- Closes one end of a robot's belly box against splashes from the wheels, and stops the battery from sliding lengthwise.
- The box's inside is 152 mm wide and 148 mm high up to the plate that roofs it, with 2 mm radii in the lower corners. At the top the walls bend outward, with a 4 mm radius, to flanges that are bedded in sealant under the plate.
- The pack's end face is 122 × 100 mm. It is centred across the width, with its lower edge 10 mm above the box's floor.
- A flat sheet lid closes the box 11 mm beyond the pack's end. The box's own walls stop 2 mm short of the lid.
- The pack weighs 4.7 kg; hard braking at 0.8 g pushes it with 37 N.
- The lid comes off whenever the pack is changed.
- Two per robot, 120 a year.

One soft block can do both jobs, sealing round its edge and pressing on the pack with its face. Closed-cell foam suits because it takes up no water. It is laser-cut from sheet, so no tool is needed.

The outline is 154 × 150 mm, 1 mm larger than the box on every side, so the edge is squeezed all round. The lower corners are 3 mm, which matches those of the box.

At the upper corners the walls bend away from the pad. With plain 3 mm corners there, a groove about 1.4 mm high would stay open under the plate, and splashes could get in. So the pad flares out over its top 5 mm, from 77 to 80 mm off the middle, where the bend meets the plate. The bend squeezes the flare by 1 to 1.4 mm at first, and less toward the tip. The last millimetre of the groove is under 0.15 mm high, too thin for foam; the sealant pressed out from under the flange fills it.

The thickness is 12 mm for an 11 mm gap. Closing the lid presses the foam 1 mm against the pack and takes out the play. Braking adds 37 N over 122 × 100 mm, about 3 kPa, which is little for this foam.

The pad is glued to the lid, so it comes away with it and goes back in the right place.

The part in build123d (millimetres):

```python
"""Battery pad. Plugs the end of the box against splashes, and holds the pack lengthwise.

y points up from the pack's lower edge, 10 above the box's floor; z runs from the lid toward the pack.
"""

import math
from build123d import *

SQUEEZE = 1
SHEET, BEND_R = 2, 2
PLATE_Z = 251
BOX_W = 156
BOX_Z = 101
CRADLE_T = 12
BATTERY_Z = BOX_Z + SHEET + 10


def outline(points):
    """A face through corners (x, y) or (x, y, radius)."""
    corners, runs = [Vector(*p[:2]) for p in points], []
    for k, p in enumerate(points):
        here = corners[k]
        back, ahead = ((corners[j % len(points)] - here).normalized() for j in (k - 1, k + 1))
        half = math.radians(back.get_angle(ahead)) / 2
        if len(p) > 2 and p[2]:
            cut = p[2] / math.tan(half)
            runs.append([here + back * cut, here + (back + ahead).normalized() * p[2] * (1 / math.sin(half) - 1), here + ahead * cut])
        else:
            runs.append([here])
    edges = []
    for run, following in zip(runs, runs[1:] + runs[:1]):
        edges += [Edge.make_three_point_arc(*run)] if len(run) == 3 else []
        edges.append(Edge.make_line(run[-1], following[0]))
    face = Face(Wire(edges))
    return face if face.normal_at().Z > 0 else -face


def box_room(over=0):
    """The box's inside, so far oversize. Its upper corners flare out over the bends to the flanges."""
    wall, bend = BOX_W / 2 - SHEET, BEND_R + SHEET
    low, high = BOX_Z + SHEET - BATTERY_Z, PLATE_Z - BATTERY_Z
    half = [(wall + over, low - over, BEND_R + over), (wall + over, high - bend), (wall + bend, high + over)]
    return outline(half + [(-p[0], *p[1:]) for p in half[::-1]])


with BuildPart() as pad:
    extrude(box_room(SQUEEZE), CRADLE_T)

result = pad.part
```
